- Catches the metal vapour of the arc in a vacuum interrupter before it coats the ceramic wall. One stands on each side of the interrupter's middle.
- Datum: the interrupter's axis and its middle plane (mm).
- Held by a copper ring with a socket 100 across, from 1 to 5 off the middle plane.
- Ceramic: bore 110.
- Contacts: 78 across, with a gap that reaches 10 to each side of the middle. They must pass through the shield at assembly.
- A steel cup, 68 across, moves in and out of the shield's far end on one side.
- End screens, 100 across, begin 103.6 off the middle plane, at another potential.
- Vacuum for life, so no gas may come out of the material. Up to 31.5 kA of arc; 185 kV impulse.
- 3,600 a year.

The shield is a cup without a floor, spun from a 2 mm disc of oxygen-free copper. That copper gives off little gas, spreads the arc's heat and brazes well to the copper ring. Spinning needs only a former, not a press die.

- **Diameter:** 100 mm, to fit the socket. This leaves 5 mm to the ceramic and 9 mm to the contacts. A rim of the socket's own size would leave no gap for the braze, so it is turned to 99.95 mm over the 4 mm that enter the socket.
- **Length:** 62 mm, so it ends 63 mm from the middle plane, well past the arc gap. The end screen is still 40 mm away.
- **Mouth:** the far end turns inward to 86 mm. A straight line from the gap's rim past this lip moves out only 4 mm in about 50, so it ends on the end screen and not on the ceramic.
- **Clearance in the mouth:** 4 mm round a contact at assembly, and 9 mm round the moving cup.
- **Lip:** the bend is rounded 5 mm outside. The ceramic faces this curve instead of a cut edge, which would concentrate the field.
- **Edge of the mouth:** the lip's cut edge faces the moving cup across 9 mm. The shield is insulated from both contacts and takes about half of the 185 kV impulse, so some 10 kV/mm stand there even before the edge concentrates the field. Square corners would concentrate it most, so both are rounded to 1 mm, which makes the edge a half-round.

The model, in build123d:

```python
"""Vapour shield; z = 0 is the lip's inner face, 61 off the interrupter's middle plane, and +z points away from that plane."""

import math
from build123d import *

def polar(centre, radius, angle):
    return (centre[0] + radius * math.cos(math.radians(angle)), centre[1] + radius * math.sin(math.radians(angle)))


def heading(a, b):
    return math.degrees(math.atan2(b[1] - a[1], b[0] - a[0]))


LID = 1.2
VAPOUR_SHIELD = (50, 60)
VAPOUR_MOUTH = 86
VAPOUR_WALL = 2
SPUN_R = 3
BRAZE_GAP = 0.05  # on the rim's diameter
SOCKET_DEEP = 4


def deflection(a, b, c):
    return (heading(b, c) - heading(a, b) + 180) % 360 - 180


def outline(corners, plane=Plane.XY):
    """A closed outline through corners (u, v) or (u, v, radius)."""
    ends = []
    for a, b, c in zip([corners[-1], *corners], corners, [*corners[1:], corners[0]]):
        radius, turn = (b[2] if len(b) > 2 else 0), deflection(a, b, c)
        back = radius * math.tan(math.radians(abs(turn) / 2))
        ends.append((polar(b, back, heading(b, a)), polar(b, back, heading(b, c)), -math.copysign(radius, turn)))
    with BuildSketch(plane) as sketch:
        with BuildLine():
            for (start, end, radius), following in zip(ends, [*ends[1:], ends[0]]):
                if radius:
                    RadiusArc(start, end, radius)
                if math.dist(end, following[0]) > 1e-6:
                    Line(end, following[0])
        make_face()
    return sketch.sketch


def sheet_faces(path, thick, radius):
    """Both faces of a strip that is folded along path, with the metal on its right."""
    first, second = [path[0]], [polar(path[0], thick, heading(*path[:2]) - 90)]
    for a, b, c in zip(path, path[1:], path[2:]):
        turn = deflection(a, b, c)
        first.append((*b, radius + thick * (turn < 0)))
        second.append((*polar(b, thick / math.cos(math.radians(turn / 2)), heading(a, b) + turn / 2 - 90), radius + thick * (turn > 0)))
    return [*first, path[-1]], [*second, polar(path[-1], thick, heading(*path[-2:]) - 90)]


def spun_cup(hole, r, deep, thick=LID):
    """The lip's cut edge is a half-round, and the rim is turned down where it enters the socket."""
    outside, inside = sheet_faces([(hole / 2, thick), (r, thick), (r, -deep)], thick, SPUN_R)
    seat, shoulder = r - BRAZE_GAP / 2, SOCKET_DEEP - deep
    rim = [(r, shoulder), (seat, shoulder), (seat, -deep)]
    with BuildPart() as part:
        revolve(outline([(*outside[0], thick / 2), outside[1], *rim, *inside[:0:-1], (*inside[0], thick / 2)], Plane.XZ))
    return part.part


result = spun_cup(VAPOUR_MOUTH, *VAPOUR_SHIELD, VAPOUR_WALL)
```
